Inside each rubber seal of a ball bearing something has to keep the rubber flat, and this part does that, 400,000 times a year. The seal has a bead of 72.4 mm and a lip with a free bore of 51.5 mm, and it sits against a shoulder of the outer ring, 7.5 mm from the plane of the balls, where the ring's bore is 68 mm. The turning cage reaches to 6.95 mm from that plane, the rubber is moulded onto this part and must stay on it, and grease presses on the seal with up to 1 bar.

A flat ring is enough, so it's cut from 0.5 mm DC01 strip in one stroke of a compound die. Phosphate gives a surface for the bonding agent, which goes on before moulding: the flat ring has nothing else to hold the rubber.

The outside is 69 mm. It overlaps the edge of the 68 mm bore by 0.5 mm all round, so steel rests on steel and the seal can't be pushed in against the cage, which runs 0.55 mm away. It also leaves 1.7 mm of rubber out to the edge of the bead, which has to give when the seal is snapped in.

The hole is 57 mm. From there to the lip's edge the rubber is free over 2.75 mm, so the lip can follow the turning ring and lift to let old grease out.

The model, in OpenSCAD:

```openscad
// Seal washer.

$fn = 192;

washer_d = 69;
washer_bore_d = 57;
washer_t = 0.5;

linear_extrude(washer_t)
    difference() {
        circle(d = washer_d);
        circle(d = washer_bore_d);
    }
```
